The last gear of a robot's drive has to turn the wheel shaft, a 3 mm hexagon bar, and this part joins the two. It is also the shaft's outer bearing journal.

Measure along the shaft from the hub's inner end. The gear has a 5 mm bore, 2.4 mm long, and starts at 0. The gearbox wall begins at 5.75 mm, and the 5 mm bore of its brass eyelet runs from there to 8.35 mm. Gears on a parallel shaft come within 8.35 mm of the axis. When a wheel is held, the hub passes 0.18 N m and its journal carries up to 20 N. It turns at about 60 rpm in grease. The shaft must slide in at assembly and then be locked lengthwise. Ten are made a year.

The hexagon itself carries the torque, so the hub has a broached hole 3.05 mm across flats, 0.05 mm free for assembly. The lock then only has to stop the shaft sliding, which one M2 set screw does.

That screw needs thread, hence the 9 mm collar, 3 mm long, with about 3 mm of brass over the flat. The collar ends 0.35 mm short of the wall.

On one side is a knurled seat, 5.06 mm across and 2.4 mm long. The gear's grip there must resist 0.18 / 0.0025 = 72 N round the seat, so it is pressed on a knurl. On the other side a 4.95 mm journal runs in the eyelet with 0.05 mm of play and ends just past it.

Lead-ins aside, the thinnest wall is the 0.5 mm that the M2 hole leaves on each side of it in the 3 mm collar. Over the hexagon's corners the journal has 0.7 mm. Brass turns, broaches and taps easily.

The model, in CadQuery:

```python
"""Gear hub. Knurled seat of the final gear, set-screw collar and outer journal; the hexagon shaft passes through."""

from math import copysign, cos, pi
import cadquery as cq

PRESS = 0.06
PLAY = 0.05  # clearance, taken off the journal and added to the hexagon hole
LEAD_IN, MOUTH = 0.3, 0.2  # chamfers on shaft ends, and on bores
SET_SCREW_D = 2
SEAT_L = 2.4
GEAR_BORE = 5
HUB_COLLAR_D, HUB_COLLAR_W, HUB_JOURNAL_L = 9, 3, 3.3
HEX_AF = 3


def turned(*corners):
    """A half section through (radius, z) corners, to revolve about z."""
    return cq.Workplane("XZ").polyline(corners).close()


def spigot(d, tip, root):
    """The (radius, z) corners of a round end, from its lead-in to its shoulder."""
    return [(d / 2 - LEAD_IN, tip), (d / 2, tip + copysign(LEAD_IN, root - tip)), (d / 2, root)]


def mouth(d):
    """The lead-in of a hole, on a face that looks along -z."""
    return cq.Workplane(obj=cq.Solid.makeCone(d / 2 + MOUTH, d / 2 - MOUTH, 2 * MOUTH))


GEAR_SEAT = spigot(GEAR_BORE + PRESS, 0, SEAT_L)
HUB_L = SEAT_L + HUB_COLLAR_W + HUB_JOURNAL_L
HUB_SCREW_AT, HUB_HEX = SEAT_L + HUB_COLLAR_W / 2, HEX_AF + PLAY
HUB_JOURNAL = spigot(GEAR_BORE - PLAY, HUB_L, HUB_L - HUB_JOURNAL_L)

collar = HUB_COLLAR_D / 2
hexagon = cq.Workplane("XY").polygon(6, HUB_HEX / cos(pi / 6)).extrude(HUB_L)
set_screw = cq.Workplane("XZ", origin=(0, 0, HUB_SCREW_AT)).circle(SET_SCREW_D / 2).extrude(collar)

result = (
    turned((0, 0), *GEAR_SEAT, (collar, SEAT_L), (collar, SEAT_L + HUB_COLLAR_W), *HUB_JOURNAL[::-1], (0, HUB_L))
    .revolve(360, (0, 0, 0), (0, 1, 0))
    .cut(hexagon)
    .cut(mouth(HUB_HEX))
    .cut(set_screw)
)
```
